Behind each of two copper-alloy contact fingers in an outdoor switch, a spring should add at least 7 N when the finger's contact face is pushed outward by 1.5 mm, and carry none of the current by design. From the switch's centre plane and the flat underside of a bronze bridge, two 4 mm rivets lie 17 mm out and 12 mm apart; the finger's plate is clamped beneath the spring's foot, then turns down 25 mm out with an outside bend radius of 3.6 mm, leans inward by 7° and touches the moving part from 32 mm below the bridge, while a fixed cheek stands 26 mm out. At two per switch, 60,000 are needed a year.

There is only about 1 mm between finger and cheek, so the spring has to be thin strip. Hard stainless 301 keeps its force outdoors and needs only passivating.

At 0.5 mm thick, 26 mm wide and 27 mm long, the leaf's rate is 3EI/L³ ≈ 8 N/mm. A 1.5 mm push at the contact face moves the finger about 1.1 mm at the leaf's tip, which adds about 9 N at roughly 220 MPa, well inside the strip's range. The die bends it past its seat, so it already presses when fitted.

The inside bend radius is 3.6 mm and the leg leans in by 7°, both to lie against the finger. The leg ends about 27 mm below the bridge, short of the finger's contact face, so it pushes on the sloping part. Two 4.1 mm holes in the foot take the rivets that hold the finger's plate. The corners are rounded to 3 mm.

The model, in OpenSCAD:

```openscad
// Backup leaf.

$fn = 96;

RIVET_PITCH = 12;
RIVET_Y = 17;
RIVET_HOLE = 4.1;
CONTACT_T = 1.2;
CONTACT_R = 2.4;
CONTACT_SLANT = 7;
FORK_W = 16;
BACKUP_W = 26;
BACKUP_T = 0.5;
BACKUP_L = 27;
BACKUP_R = CONTACT_R + CONTACT_T;
CONTACT_HEEL = [24.4, -BACKUP_T - CONTACT_T / 2];
BACKUP_HEEL = [CONTACT_HEEL[0] + (CONTACT_T + BACKUP_T) / 2 * tan(45 + CONTACT_SLANT / 2), -BACKUP_T / 2];
BACKUP_LINE = [
    [FORK_W / 2, BACKUP_HEEL[1]],
    BACKUP_HEEL,
    step(BACKUP_HEEL, BACKUP_L, -90 - CONTACT_SLANT)
];
EDGE_R = 3;
BEND_STEPS = 36;
eps = 0.01;

// The point that lies length further on, at angle above +x.
function step(point, length, angle) = point + length * [cos(angle), sin(angle)];

// One side of a strip, at offset from its middle line: level, then bent down to slant.
function strip_side(line, radius, slant, offset) =
    let (centre = line[1] - radius * [tan(45 + slant / 2), 1])
    [
        step(line[0], offset, 90),
        for (i = [0 : BEND_STEPS])
            step(centre, radius + offset, 90 - i * (90 + slant) / BEND_STEPS),
        step(line[2], offset, -slant)
    ];

// Bent strip along a middle line in XZ; radius is that of the inside of the bend.
module strip(line, thickness, radius, width, slant) {
    outer = strip_side(line, radius + thickness / 2, slant, thickness / 2);
    inner = strip_side(line, radius + thickness / 2, slant, -thickness / 2);
    rotate([90, 0, 0])
        linear_extrude(width, center = true)
            polygon(concat(outer, [for (i = [len(inner) - 1 : -1 : 0]) inner[i]]));
}

// Cutter that rounds the two corners at one end of a strip that runs along +x.
module end_corners(width, thickness, r) {
    for (side = [0, 1])
        mirror([0, side, 0])
            translate([0, width / 2, 0])
                linear_extrude(thickness + 2 * eps, center = true)
                    difference() {
                        translate([-eps, -r]) square(r + eps);
                        translate([r, -r]) circle(r);
                    }
}

difference() {
    strip(BACKUP_LINE, BACKUP_T, BACKUP_R, BACKUP_W, CONTACT_SLANT);

    translate([BACKUP_LINE[0][0], 0, BACKUP_LINE[0][1]])
        end_corners(BACKUP_W, BACKUP_T, EDGE_R);
    translate([BACKUP_LINE[2][0], 0, BACKUP_LINE[2][1]])
        rotate([0, CONTACT_SLANT - 90, 0])
            end_corners(BACKUP_W, BACKUP_T, EDGE_R);

    for (y = [-RIVET_PITCH / 2, RIVET_PITCH / 2])
        translate([RIVET_Y, y, -BACKUP_T - eps])
            cylinder(h = BACKUP_T + 2 * eps, r = RIVET_HOLE / 2);
}
```
